The carriage of a painting robot rides on two profile rails. On its chain side, paint mist and dropped tools can get in under the carriage plate and reach the rail. A guard must close that side.

Positions are from the plate's long edge and its underside:
- The plate is mild steel, 25.4 mm thick and 1,040 mm long, with 6 mm corner radii.
- The bed's deck lies 94.6 mm below, and its edge is 45 mm inward.
- A bar that carries the guide blocks starts 46 mm inward.
- Fixed tray posts stand 50 mm outward.
- The guard travels with the carriage and must never touch the bed: keep 5 mm or more above the deck's level.
- No load but its own weight and knocks from feet.
- 300 a year.

A plain hanging strip would close the side, but its free lower edge would bend when kicked. So the guard is an angle: an upright leaf with its lower edge folded inward, which stiffens it along the whole length. It is cut by laser from mild steel S235 and folded once, with an 8 mm inside radius. The 6.35 mm thickness stands knocks and welds well to the heavy plate.

The upright leaf is 88 mm high, which leaves 6.6 mm above the deck's level. The folded leg is 45 mm wide and ends in line with the deck's edge, so it closes the gap from below without reaching the bar behind it. Nothing projects beyond the plate's edge, and the posts keep their 50 mm.

At 1,028 mm the skirt stops 6 mm short of each end of the plate, where the corner radii begin.

The part in FreeCAD (millimetres):

```python
"""Carriage skirt, drawn lying on its outer face: X points up, from the skirt's lower face to the plate's underside at 88, and Z points inward from the plate's long edge."""

import math
import FreeCAD as App
import Part
from FreeCAD import Vector

WALL_T = 6.35
BEND_RADIUS = {1.52: 2, 2.66: 3.5, 3.04: 4, 4.76: 6, 6.35: 8}  # inside, by thickness
CARRIAGE_Y = (-420, 620)
SKIRT = (88, 45, CARRIAGE_Y[1] - CARRIAGE_Y[0] - 12)


def angle_section(a, b, t):
    r = BEND_RADIUS[t]
    c = r + t  # centre of the bend, in X and Z
    outer = c - (r + t) * math.sqrt(0.5)
    inner = c - r * math.sqrt(0.5)

    def line(x0, z0, x1, z1):
        return Part.LineSegment(Vector(x0, 0, z0), Vector(x1, 0, z1)).toShape()

    def arc(x0, z0, mid, x1, z1):
        return Part.Arc(Vector(x0, 0, z0), Vector(mid, 0, mid), Vector(x1, 0, z1)).toShape()

    return Part.Face(Part.Wire([
        line(c, 0, a, 0),
        line(a, 0, a, t),
        line(a, t, c, t),
        arc(c, t, inner, t, c),
        line(t, c, t, b),
        line(t, b, 0, b),
        line(0, b, 0, c),
        arc(0, c, outer, c, 0),
    ]))


def folded(outline, length):
    """Folded sheet: its web lies on XY and its bends run along Y."""
    return outline.translated(Vector(0, -length / 2, 0)).extrude(Vector(0, length, 0))


result = folded(angle_section(*SKIRT[:2], WALL_T), SKIRT[2])
Part.show(result)
```
